- Inboard shaft end of a small gearmotor. It closes the gear stack and turns an encoder disc. Datum: output axis, z inboard from the housing's joint; mm.
- Fixed on a 2 mm steel axle that ends at z 10, its last 4.5 knurled.
- Housing wall: z 8.2 to 9.4, bore 6.8.
- A loose gear's face lies at z 1.2 and needs an end stop.
- Another gear, 17.8 across, turns 11 away between z 2.75 and 4.1.
- Encoder disc: 3 thick, hole 5.5 with flats 3.8 apart, mid-plane at z 16.4.
- The shaft end is 5.4 across, with its tip at z 18.4; only the disc fits on it.
- 90 rpm; 52 N on the bearing when the robot is leaned on at its middle.
- Greased inside. Make 20,000 a year.

Everything here is a matter of position along one axis, so a single acetal moulding sets all the stops.

A sleeve 3.6 mm across reaches to z 1.35, 0.15 mm from the loose gear. It must be slim: the neighbouring gear's rim comes within 2.1 mm of the axis and clears it by about 0.25 mm. A collar of 8.6 mm then stops 0.15 mm short of the wall, and a 6.7 mm journal runs in the bore.

The axle is pressed into a 1.96 mm seat up to a vented web at z 10. Its length thus fixes the end play without a gauge.

Outside, the flats are 4.7 mm apart up to z 14.9 and 3.7 mm beyond. The disc slides on to that step and is then centred at z 16.4. Four small ribs with a 0.8 mm ramp stand 0.1 mm into the disc and grip it.

The model, in CadQuery:

```python
"""Shaft stub. The inboard shaft end, pressed home on the axle; its sleeve carries the loose gear's end thrust, its step and ribs the encoder disc."""

import math
import cadquery as cq

SHEET = 3
MOTOR_X = 22.4  # mid-plane of each gearbox
DISC_X = 6
DRAFT = 0.6
BOX_T = 18.8
BOX_WALL = 1.2
BOX_FLOOR = BOX_T / 2 - BOX_WALL
SHAFT_D, SHAFT_FLATS, SHAFT_END = 5.4, 3.7, 18.4  # TT gearmotor shaft
JOURNAL_BORE = 6.8
STUB_JOURNAL_END = 9.9
COLLAR_D = 8.6
END_PLAY = 0.15
SLIP = 0.1
BEARING_PLAY = 0.1
JOURNAL_D, THRUST = JOURNAL_BORE - BEARING_PLAY, BOX_FLOOR - END_PLAY
STUB_COLLAR = THRUST - BOX_WALL
GRIP = 0.04  # interference of acetal on a steel shaft, before its knurl
HUB_RIB = 0.4
DISC_SEAT, SEAT_FLATS = MOTOR_X - DISC_X - SHEET / 2, 4.7  # the step in the stub's flats on which the encoder disc stops
DISC_RIB_PITCH, DISC_BITE, DISC_RAMP = 2.2, 0.1, 0.8  # V crush ribs on the stub's flats, how far each stands into the disc, their lead-in
LEAD_IN = 0.3
AXLE_D = 2
AXLE_INBOARD, KNURL_L = 10, 4.5  # the output axle's end, from the joint of the halves; the knurl at each end
TIP_CORE, AXLE_STOP, STOP_VENT, SLEEVE_D = 1.7, 1, 1, 3.6  # in both shaft ends the axle is pressed home on a vented web
SECOND_WHEEL = (-1.2, 0.7)
SLOPE = math.tan(math.radians(DRAFT))


def turned(points):
    """A solid of revolution about z from (radius, z) corners."""
    return cq.Workplane("XZ").polyline(points).close().revolve(360, (0, 0), (0, 1))


def shaft_end(collar_from, journal_end, step):
    """Thrust collar, journal and TT shaft end, which has its full flats from step on."""
    upright = (True, True, False)
    flats = (
        cq.Workplane("XY")
        .box(2 * SHAFT_D, SHAFT_FLATS, SHAFT_END, centered=upright)
        .union(cq.Workplane("XY").box(2 * SHAFT_D, SEAT_FLATS, step, centered=upright))
    )
    end = (
        cq.Workplane("XY", origin=(0, 0, journal_end))
        .circle(SHAFT_D / 2)
        .extrude(SHAFT_END - journal_end)
        .intersect(flats)
        .faces(">Z")
        .edges()
        .chamfer(LEAD_IN)
    )
    return end.union(turned([(0, collar_from), (COLLAR_D / 2, collar_from), (COLLAR_D / 2, THRUST), (JOURNAL_D / 2, THRUST),
                             (JOURNAL_D / 2, journal_end - LEAD_IN), (JOURNAL_D / 2 - LEAD_IN, journal_end), (0, journal_end)]))


def axle_seat(mouth, floor):
    """A drafted way to the press seat of the axle's knurl, the vent through the web that stops the axle, and the core from the tip."""
    seat, knurl, web, core = (AXLE_D - GRIP) / 2, floor - KNURL_L, floor + AXLE_STOP, TIP_CORE / 2
    way = seat + (knurl - mouth) * SLOPE
    return turned([(0, mouth), (way + LEAD_IN, mouth), (way, mouth + LEAD_IN), (seat, knurl), (seat, floor), (STOP_VENT / 2, floor), (STOP_VENT / 2, web),
                   (core - (SHAFT_END - web) * SLOPE, web), (core, SHAFT_END), (0, SHAFT_END)])


foot, flat, crest, ribs_end = END_PLAY - SECOND_WHEEL[0], SHAFT_FLATS / 2, (SHAFT_FLATS + SLIP) / 2 + DISC_BITE, SHAFT_END - LEAD_IN
ramp = (
    cq.Workplane("YZ", origin=(0, 0, ribs_end))
    .polyline([(flat, 0), (-flat, 0), (-crest, -DISC_RAMP), (-SHAFT_D, -SHAFT_D), (SHAFT_D, -SHAFT_D), (crest, -DISC_RAMP)])
    .close()
    .extrude(SHAFT_D / 2, both=True)
)
ribs = (
    cq.Workplane("XY", origin=(0, 0, DISC_SEAT))
    .moveTo(DISC_RIB_PITCH / 2, crest)
    .line(-HUB_RIB, -HUB_RIB)
    .line(2 * HUB_RIB, 0)
    .close()
    .extrude(ribs_end - DISC_SEAT)
    .intersect(ramp)
    .mirror("YZ", union=True)
    .mirror("XZ", union=True)
)
stub = (
    turned([(0, foot), (SLEEVE_D / 2, foot), (SLEEVE_D / 2 + (STUB_COLLAR - foot) * SLOPE, STUB_COLLAR), (0, STUB_COLLAR)])
    .union(shaft_end(STUB_COLLAR, STUB_JOURNAL_END, step=DISC_SEAT))
    .union(ribs)
    .cut(axle_seat(foot, AXLE_INBOARD))
)

result = stub
```
